This housing is the base of a bench-top robot finger and covers its drives. One is needed. Positions are in mm from the left wall (x), the front (y) and the table (z).

- Space: 130 × 215, top at most 50 high. The drives need 34 of height above the floor plate.
- M3 threads pointing down for the drive tray: x 14 and 93, y 12 and 95.5. A driver reaches them from below.
- M3 threads pointing up: finger (80.5, 118.5), (88, 122), (80.5, 145.5), (88, 149); post (29.5, 137.5).
- Circuit board, hung 6 below the top, M3: (9, 167), (53, 160), (94, 143), (94, 167).
- Grommets: 7 holes at (84, 132), (104, 150); 16 × 5 slot in the right wall, y 166, z 12.5.
- Rear wall, z 17: 12.4 holes at x 22 and 43; 19.2 × 12.9 at x 66; outlet for 10 W of warm air.
- Floor plate, 1.5 thick on feet 3 high, M3 from below: (32, 7), (84, 7), (8.5, 179), (107.5, 179).
- At least 0.4 kg, to steady the finger.

Weight at the bottom is wanted, so I choose steel over aluminium: 1.5 mm DC01, about 0.5 kg. One laser-cut blank with six bends makes the top, four walls, and a lip under the front and rear walls for the floor. It needs no welding and no die of its own. The outside is 116 × 186 mm with the top at 41, which leaves 35 mm above the floor.

An M3 thread in 1.5 mm sheet has only three turns, so every thread is a clinched fastener: 3 mm holes for studs, 4.2 mm for nuts and standoffs. The front lip is 12 mm wide and would half cover the tray's front screws at y 12, so two 9 mm notches let the driver past.

Warm air leaves by four slots in the rear wall, 24 mm long and only 3 mm wide, too narrow for a finger. The side walls stop 0.2 mm short of the end walls, which close the corners. The four 4.2 mm holes for the floor's nuts end only 1.9 mm from the lips' bends, which would pull them out of round, so they are drilled after bending. The box is painted after drilling.

The model, in CadQuery:

```python
"""Box. One sheet: the top, four walls, and a lip under the front and rear walls for the floor."""

import cadquery as cq

BLOCK_W = 25
BOX_W, BOX_L, BOX_TOP, BOX_T, BEND_R = 116, 186, 41, 1.5, 1.5
FOOT_H, FLOOR_T, CORNER_GAP = 3, 1.5, 0.2
LIP_Z, LIP_W, LIP_NOTCH_D = FOOT_H + FLOOR_T, 12, 9
TRAY_SCREWS = [(x, y) for x in (14, 93) for y in (12, 95.5)]
FLOOR_SCREWS = [(x, y) for inset, y in ((32, 7), (8.5, BOX_L - 7)) for x in (inset, BOX_W - inset)]
CLINCH_HOLE_D, STUD_HOLE_D = 4.2, 3
TOP_POST_AT = (29.5, 137.5)
BRACKET_AT = (70, 109)
BRACKET_T = 2
BRACKET_STUDS = [(10.5, 9.5), (18, 13)]
SHEATH_GROMMETS, SHEATH_GROMMET = [(84, 132), (104, 150)], (7, 4.2)  # for the finger's cables: places; then the hole in the sheet and the grommet's bore
RIBBON_AT = (166, 12.5)
RIBBON_SLOT = (16, 5)
PANEL_Z, INLET_X, FUSE_X, SWITCH_X, PANEL_HOLE_D, SWITCH_HOLE = 17, 22, 43, 66, 12.4, (19.2, 12.9)  # in the rear wall
GRILLE_AT, GRILLE_W, GRILLE_L, GRILLE_PITCH, GRILLE_COUNT = (94, 22), 3, 24, 4.8, 4
BOARD_SCREWS = [(9, 167), (53, 160), (94, 143), (94, 167)]
BRACKETS = [(BRACKET_AT[0], BRACKET_AT[1] + k * (BRACKET_T + BLOCK_W)) for k in (0, 1)]


def span(x, y, z):
    """A block between two limits on each axis."""
    return cq.Workplane(origin=(x[0], y[0], z[0])).box(x[1] - x[0], y[1] - y[0], z[1] - z[0], centered=False)


BRACKET_STUDS_AT = [(bx + x, by + y) for bx, by in BRACKETS for x, y in BRACKET_STUDS]


def rear_openings():
    """Inlet, fuse holder, switch, and slots too narrow for a finger; by x and height."""
    return (
        cq.Workplane("XZ", origin=(0, BOX_L, 0))
        .pushPoints([(INLET_X, PANEL_Z), (FUSE_X, PANEL_Z)])
        .circle(PANEL_HOLE_D / 2)
        .moveTo(SWITCH_X, PANEL_Z)
        .rect(*SWITCH_HOLE)
        .center(*GRILLE_AT)
        .rarray(1, GRILLE_PITCH, 1, GRILLE_COUNT)
        .slot2D(GRILLE_L, GRILLE_W)
        .extrude(BOX_T)
    )


def top_holes():
    """The sheet is too thin to tap: every thread in it is a clinch stud, standoff or nut."""
    return [*((x, y, STUD_HOLE_D) for x, y in (*TRAY_SCREWS, *BRACKET_STUDS_AT, TOP_POST_AT)), *((x, y, CLINCH_HOLE_D) for x, y in BOARD_SCREWS),
            *((x, y, SHEATH_GROMMET[0]) for x, y in SHEATH_GROMMETS)]


def lip_notches():
    """Let a driver past the front lip to the tray's screws."""
    return [(x, y) for x, y in TRAY_SCREWS if y < LIP_W + LIP_NOTCH_D / 2]


def lip_holes():
    return [*((x, y, CLINCH_HOLE_D) for x, y in FLOOR_SCREWS), *((x, y, LIP_NOTCH_D) for x, y in lip_notches())]


out, ear = BEND_R + BOX_T, BOX_T + CORNER_GAP

# top, front and rear walls, and their lips
along_x = (out, BOX_W - out)
box = (
    span(along_x, (0, BOX_L), (LIP_Z, BOX_TOP))
    .edges("|X")
    .fillet(out)
    .cut(span(along_x, (BOX_T, BOX_L - BOX_T), (LIP_Z + BOX_T, BOX_TOP - BOX_T)).edges("|X").fillet(BEND_R))
    .cut(span(along_x, (LIP_W, BOX_L - LIP_W), (LIP_Z - out, LIP_Z + out)))
)

# top and side walls
along_y = (out, BOX_L - out)
sides = (
    span((0, BOX_W), along_y, (FOOT_H, BOX_TOP))
    .edges("|Y and >Z")
    .fillet(out)
    .cut(span((BOX_T, BOX_W - BOX_T), along_y, (FOOT_H, BOX_TOP - BOX_T)).edges("|Y and >Z").fillet(BEND_R))
)
box = box.union(sides)

for y in (0, BOX_L - BOX_T):  # the end walls close the corners
    box = box.union(span((0, BOX_W), (y, y + BOX_T), (LIP_Z + out, BOX_TOP - out)))
for x in (0, BOX_W - BOX_T):
    box = box.union(span((x, x + BOX_T), (ear, BOX_L - ear), (FOOT_H, BOX_TOP - out)))

for z, holes in ((BOX_TOP, top_holes()), (LIP_Z + BOX_T, lip_holes())):
    for x, y, d in holes:
        box = box.cut(cq.Workplane(origin=(x, y, z)).circle(d / 2).extrude(-BOX_T))

ribbon_hole = cq.Workplane("YZ", origin=(BOX_W, *RIBBON_AT)).slot2D(*RIBBON_SLOT).extrude(-BOX_T)
result = box.cut(ribbon_hole).cut(rear_openings())
```
